- Draws the pickup slide of a battery-powered roughness tester at up to 1 mm/s, and must hold it with the motor off.
- Positions are in mm from the frame's front face, where an end plate closes the bore and may take thrust.
- Brass nut, M4 x 0.5, 8 long: covers 5.9 to 35.6 over its travel.
- Front ball bearing 3 x 7 x 3, from 0.8 to 3.8. An 8 N wave washer (22 N/mm) pushes its outer ring rearward.
- Rear ball bearing, 3 bore, from 36.2 to 39.2. Its flange takes rearward thrust.
- Coupling hub, bore 3, from 45 to 49, with an M2 set screw at 47 that reaches to 1 from the axis.
- The screw is put in from the front, through the rear bearing.
- Motor torque is limited to 24 N mm. The slide needs 3 N, but can run onto hard stops both ways.
- Dry indoor use, light grease; 1,500 a year.

At 1 mm/s a 0.5 mm pitch needs 120 rpm. With an efficiency near 0.2 the thread can't be driven backward, so the slide stays put unpowered. On a hard stop the thrust reaches 2π × 24 × 0.2/0.5 = 60 N.

The screw is turned from 303 stainless, which cuts a clean fine thread and doesn't rust. The thread runs from 5.5 to 36.2 mm, just past the nut's travel at both ends. A 3.3 mm groove at the front gives the threading tool room.

Both journals slip into the bearings, so that nothing is pressed through the balls. A bearing of normal class may have a bore of only 2.992 mm, and on a journal of 2.995 mm it would bind by 0.003 mm. Both journals are therefore ground to 2.987 to 2.991 mm, and drawn at 2.989 mm, which leaves a play of 0.001 to 0.013 mm. The shoulder at 36.2 mm takes rearward thrust. Forward, the washer's 8 N outweighs the 3 N of a trace. On a stop the tip moves 0.15 mm and then bears on the end plate, which spares the washer.

Behind the rear journal the tail is eased to 2.97 mm, to pass the bearing and enter the hub. A flat 1 mm from the axis takes the set screw.

CAD program (FreeCAD, mm):

```python
"""Feed screw. Its bearing seats are ground to 2.987 to 2.991, so that they slip into the smallest bearing bores, of 2.992; behind the rear one it is eased to slide into the coupling."""

import FreeCAD as App
import Part
from FreeCAD import Vector

MID_WALL = (37, 44)
SHAFT_PLAY = 0.03
FEED_D = 4
FEED_END_U = 49
BEARING_BORE = 3
BEARING_W = 3
WAVE_H = 0.8
RIM_T = 0.8
THRUST_U = MID_WALL[0] - RIM_T
JOURNAL_PLAY, FEED_FLOAT = 0.011, 0.15  # journals under the bearings' nominal bore, to +-0.002; past the wave washer's force the screw's tip bears on the front plate
FEED_COLLAR_L, FEED_RELIEF_L, FEED_RELIEF_D = 0.6, 1.1, 3.3  # front end of the thread
THREAD_U = WAVE_H + BEARING_W + FEED_COLLAR_L + FEED_RELIEF_L
COUPLING_U = 45
MOTOR_FLAT = 1
CHAMFER = 0.2


def both(half):
    return -half, half


def block(x, y, z):
    """A box between two limits on each axis."""
    return Part.makeBox(x[1] - x[0], y[1] - y[0], z[1] - z[0], Vector(x[0], y[0], z[0]))


def turned(points):
    """Revolves (length, radius) points about x."""
    outline = Part.makePolygon([Vector(u, 0, radius) for u, radius in points + points[:1]])
    return Part.Face(outline).revolve(Vector(0, 0, 0), Vector(1, 0, 0), 360)


journal, r, seat = (BEARING_BORE - JOURNAL_PLAY) / 2, FEED_D / 2, WAVE_H + BEARING_W
root, relief = FEED_RELIEF_D / 2, seat + FEED_COLLAR_L
tail, eased = (BEARING_BORE - SHAFT_PLAY) / 2, THRUST_U + BEARING_W
screw = turned([(FEED_FLOAT, 0), (FEED_FLOAT, journal - WAVE_H + FEED_FLOAT), (WAVE_H, journal), (seat, journal), (seat, r),
                (relief, r), (relief, root), (THREAD_U, root), (THREAD_U, r),
                (THRUST_U - CHAMFER, r), (THRUST_U, r - CHAMFER), (THRUST_U, journal), (eased, journal), (eased, tail),
                (FEED_END_U - CHAMFER, tail), (FEED_END_U, journal - CHAMFER), (FEED_END_U, 0)])
screw = screw.cut(block((COUPLING_U, FEED_END_U), both(r), (MOTOR_FLAT, r)))  # flat for the set screw

result = screw
Part.show(result)
```
